A gearbox input hub must grip a plain 24 mm motor shaft and let it go again when the motor is changed. The hub ends in a sleeve 26.96 mm outside, slotted lengthwise in four places; this piece squeezes it. It sits between a shoulder, taken as zero, and a circlip at 14.1 mm. A fitter reaches it only with a 5 mm hexagon key, through a side hole that lies 7 mm from the shoulder and 17.5 mm off the axis, square to the axis. The joint carries 27 Nm at peak, reversing, and turns at up to 3,240 rpm, so it must run balanced. A space of 90 mm diameter is free around it. It stays dry. The yearly need is 2,000.

A 5 mm key means an M6 cap screw, and the side hole sets its place: 17.5 mm off the axis, at mid-width. A ring slit on one side by 2 mm closes evenly enough on the slotted sleeve and needs only that one screw.

The solid side opposite acts as a hinge at about 20 mm radius. With 15 kN in the screw, which must be of grade 12.9 because an 8.8 one yields at about 13 kN, the shaft is gripped with about 28 kN. At a friction of 0.12 that holds 80 Nm, less what bends sleeve and ring, so 27 Nm has a wide margin.

I turn the ring from C45, 52 mm outside, 27 mm in the bore and 14 mm wide, then mill the slit. The head seats 8.5 mm from the slit's middle in a 10.5 mm counterbore. The wall between screw hole and bore is thin there, about 0.7 mm, because the access hole fixes the screw.

Slit and screw pockets make one side light. Three 6 mm holes on a 40 mm circle opposite them restore the balance.

CAD program (build123d, mm):

```python
"""Clamp ring."""

from math import cos, dist, radians, sin
from build123d import *

LEAD = 0.5
CLEAR = {3: 3.4, 4: 4.5, 5: 5.5, 6: 6.6, 8: 9, 10: 11}
CLAMP_OFFSET = 17.5
CLAMP_D, CLAMP_W, CLAMP_SLIT, CLAMP_SEAT, CLAMP_SINK_D = 52, 14, 2, 8.5, 10.5
BALANCE_D, BALANCE_PCD, BALANCE_ANGLES = 6, 40, (240, 285, 330)  # these holes balance the slit and the screw
SLEEVE_D = 27
UP, DOWN = (Align.CENTER, Align.CENTER, Align.MIN), (Align.CENTER, Align.CENTER, Align.MAX)


def polar(r, angle):
    return r * cos(radians(angle)), r * sin(radians(angle))


def circle_of(pcd, angles=(0, 90, 180, 270)):
    return [polar(pcd / 2, a) for a in angles]


def corners(section):
    """Points (radius, z) of a half section that is given by corners (diameter, z) and (diameter, z, chamfer)."""
    points, out = [(c[0] / 2, c[1]) for c in section], []
    for k, (corner, p) in enumerate(zip(section, points)):
        beside = (points[k - 1], points[(k + 1) % len(points)])
        out += [tuple(a + (b - a) * corner[2] / dist(p, q) for a, b in zip(p, q)) for q in beside] if len(corner) == 3 else [p]
    return out


def rounded(points):
    """A face from corners (x, y) and (x, y, radius)."""
    with BuildSketch(mode=Mode.PRIVATE) as face:
        with BuildLine():
            Polyline(*[p[:2] for p in points], close=True)
        make_face()
        for x, y, radius in (p for p in points if len(p) == 3):
            fillet(face.vertices().sort_by_distance((x, y, 0))[0], radius)
    return face.sketch


def turned(section):
    """The half section of a turned piece, ready to revolve about z."""
    return Plane.XZ * rounded(corners(section))


def ring_section(bore, outside, length, lead=0.3):
    return [(bore, 0, lead), (outside, 0, lead), (outside, length, lead), (bore, length, lead)]


CLAMP, BALANCE_HOLES = ring_section(SLEEVE_D, CLAMP_D, CLAMP_W, LEAD), circle_of(BALANCE_PCD, BALANCE_ANGLES)

with BuildPart() as clamp:
    revolve(turned(CLAMP), Axis.Z)
    Box(CLAMP_SLIT, CLAMP_D, CLAMP_W, align=(Align.CENTER, Align.MIN, Align.MIN), mode=Mode.SUBTRACT)
    with Locations(Location((0, CLAMP_OFFSET, CLAMP_W / 2), (0, -90, 0))):
        Cylinder(3, CLAMP_D, align=DOWN, mode=Mode.SUBTRACT)  # M6
        Cylinder(CLEAR[6] / 2, CLAMP_D, align=UP, mode=Mode.SUBTRACT)
        with Locations((0, 0, CLAMP_SEAT)):
            Cylinder(CLAMP_SINK_D / 2, CLAMP_D, align=UP, mode=Mode.SUBTRACT)
    with Locations(*BALANCE_HOLES):
        Hole(BALANCE_D / 2)

result = clamp.part
```
